The nose of a quadcopter hangs on two side frames, of which this is the right one; 800 a year. In mm, with x from the centreline, y from the motors' midpoint (nose to -y) and z up: it is held by vertical M3 screws at (-12.5, -120.5), from the belly's top at z 14, whose edge is at y -127, and from the deck's underside at z 34. Inward it meets a camera mount and a spacer, both ending at x -10, by M3 screws at (y, z) = (-202, 39.8), (-194.5, 39.8) and (-187.5, 20.7), and a pilot's camera, also ending at x -10, with a 0.6 silicone pad to be squeezed to 0.5; this camera pivots on an M2 screw at (-209.5, 16) and is clamped by another 16 away, over at least 5 to 40 degrees upward. Outside lies a 2 mm cover panel, flush at x -15, whose air scoop reaches in through the frame to x -10.5, within y -141 to -127.5 and z 17.3 to 31.4; a 0.16 kg action camera at (-198, 56) must survive 10 g.

The action camera sits 77.5 ahead of the fixing screws. At 10 g this side carries 0.16 x 98 / 2 = 7.8 N, which the foot takes as a couple of 7.8 x 77.5 / 20 = 30 N at belly and deck. That suits a thin frame milled from 6061-T6.

It is 3 thick where the cover panel lies on it, and 5 thick in the foot and lower rail. The 5 gives the vertical M3 threads, 7.5 deep from each end, a wall of 1 mm on both sides, and brings the rail flush with the panel.

The inner face is sunk by 0.5 around the pilot's camera, which leaves 2.5 there, so the silicone pad is squeezed as asked while the mount and spacer still seat on the full face.

An arc slot of 16 radius, 2.2 wide, lets the clamp screw travel from 3 to 48 degrees. A large window behind the head takes out mass, lets air through and clears the panel's scoop by 0.4 at the top and more elsewhere. The front edge stands at y -213.5.

The model, in FreeCAD:

```python
"""Cheek right."""

import math

import FreeCAD as App
import Part
from FreeCAD import Vector

BELLY_Z = 11.5
BELLY_T = 2.5
BOX_H = 20
FLOOR_Z = BELLY_Z + BELLY_T
DECK_Z = FLOOR_Z + BOX_H
M2_CLEAR = 2.2
M3_CLEAR = 3.2
BELLY_NOSE = -127
CHEEK_X, CHEEK_T, NOSE_PANEL_T = 10, 3, 2
CHEEK_OUT = CHEEK_X + CHEEK_T + NOSE_PANEL_T
NOSE_HEAD = [(-194, 17.5), (-202, 10.3), (-210.5, 10.3), (-217.5, 17), (-217.5, 29.5), (-206.5, 45), (-191, 45), (-178.5, DECK_Z)]
CHEEK_FRONT = [(-213.5, 14), (-213.5, 34)]  # the cheeks stand back behind the nose panels
CHEEK_END, CHEEK_SCREW, CHEEK_THREAD = -117, (12.5, -120.5), 7.5
RAIL = [(-182, 20.3), (-131, 16), (-124, 19.5)]  # top of the raised lower rail
MOUNT_SCREWS, CROSS_POST = [(-202, 39.8), (-194.5, 39.8)], (-187.5, 20.7)
PIVOT = (-209.5, 16)
CAMERA_PITCH = 16
TILT_RANGE = (3, 48)
DAMPER_ROOM = 0.5
RELIEF_CORNER = (-190.5, 35.7)


def outline(x, points, radius=0, rounded=lambda y, z: True):
    """A polygon of (y, z) points at x, with rounded corners, as a face."""
    corners = []
    for i, (y, z) in enumerate(points):
        p = Vector(x, y, z)
        if not radius or not rounded(y, z):
            corners.append((p, None, p))
            continue
        a = (Vector(x, *points[i - 1]) - p).normalize()
        b = (Vector(x, *points[(i + 1) % len(points)]) - p).normalize()
        half = a.getAngle(b) / 2
        setback = radius / math.tan(half)
        middle = p + (a + b).normalize() * (radius / math.sin(half) - radius)
        corners.append((p + a * setback, middle, p + b * setback))
    edges = []
    for (start, middle, end), following in zip(corners, corners[1:] + corners[:1]):
        if middle is not None:
            edges.append(Part.Arc(start, middle, end).toShape())
        edges.append(Part.LineSegment(end, following[0]).toShape())
    return Part.Face(Part.Wire(edges))


def tilt_slot(x, width):
    first, last = math.radians(90 - TILT_RANGE[1]), math.radians(90 - TILT_RANGE[0])
    r = width / 2

    def at(radius, angle, along=0):
        """A point at an angle about the pivot, moved along the tangent."""
        c, s = math.cos(angle), math.sin(angle)
        return Vector(x, PIVOT[0] + radius * c - along * s, PIVOT[1] + radius * s + along * c)

    inner, outer, middle = CAMERA_PITCH - r, CAMERA_PITCH + r, (first + last) / 2
    arcs = [
        Part.Arc(at(outer, first), at(outer, middle), at(outer, last)),
        Part.Arc(at(outer, last), at(CAMERA_PITCH, last, r), at(inner, last)),
        Part.Arc(at(inner, last), at(inner, middle), at(inner, first)),
        Part.Arc(at(inner, first), at(CAMERA_PITCH, first, -r), at(outer, first)),
    ]
    return Part.Face(Part.Wire([arc.toShape() for arc in arcs]))


def chin(y):
    """The height of the cheek's lower edge at y."""
    (y0, z0), (y1, z1) = NOSE_HEAD[0], (BELLY_NOSE, BELLY_Z + 0.3)
    return z0 + (z1 - z0) * (y - y0) / (y1 - y0)


CHEEK_STEP = BELLY_NOSE - 0.3
CHEEK_OUTLINE = [*NOSE_HEAD[:3], *CHEEK_FRONT, *NOSE_HEAD[5:], (CHEEK_END, DECK_Z), (CHEEK_END, FLOOR_Z), (CHEEK_STEP - 1.2, FLOOR_Z), (CHEEK_STEP - 3, chin(CHEEK_STEP - 3))]
CHEEK_WINDOW = [(-161, 31.8), (RAIL[2][0] - 0.6, 31.8), (RAIL[2][0] - 0.6, 20), (-131.2, 16.6), (-168, 19.7)]


def panel_seat(x):
    """Where the cheek is thinned for the nose panel."""
    points = [(RAIL[0][0], 5), *RAIL, (RAIL[2][0], 50), (-220, 50), (-220, 5)]
    return outline(x, points, 3.2, lambda y, z: 15 < z < 20)


def camera_relief(x):
    """Where the cheek's inner face is sunk for the camera's damper."""
    y, z = RELIEF_CORNER
    return outline(x, [(-222, 4), (y, 4), (y, z), (-222, z)], 3.2)


def make_cheek_left():
    width = CHEEK_OUT - CHEEK_X
    through = Vector(width, 0, 0)
    frame = outline(CHEEK_X, CHEEK_OUTLINE, 1.6, lambda y, z: y < CHEEK_END - 1 and z > BELLY_Z + 1 or y < -200)
    part = frame.extrude(through)

    cuts = [
        outline(CHEEK_X, CHEEK_WINDOW, 1.6).extrude(through),
        tilt_slot(CHEEK_X, M2_CLEAR).extrude(through),
        Part.makeCylinder(M2_CLEAR / 2, width, Vector(CHEEK_X, *PIVOT), Vector(1, 0, 0)),
    ]
    for y, z in [*MOUNT_SCREWS, CROSS_POST]:
        cuts.append(Part.makeCylinder(M3_CLEAR / 2, width, Vector(CHEEK_X, y, z), Vector(1, 0, 0)))
    for tool in cuts:
        part = part.cut(tool)

    part = part.cut(panel_seat(CHEEK_OUT - NOSE_PANEL_T).extrude(Vector(NOSE_PANEL_T, 0, 0)))
    part = part.cut(camera_relief(CHEEK_X).extrude(Vector(DAMPER_ROOM, 0, 0)))

    part = part.cut(Part.makeCylinder(1.25, BOX_H, Vector(*CHEEK_SCREW, FLOOR_Z)))
    for z in (0, BOX_H - CHEEK_THREAD):
        part = part.cut(Part.makeCylinder(1.5, CHEEK_THREAD, Vector(*CHEEK_SCREW, FLOOR_Z + z)))  # M3
    return part.removeSplitter()


left = make_cheek_left()

result = left.mirror(Vector(0, 0, 0), Vector(1, 0, 0))
Part.show(result)
```
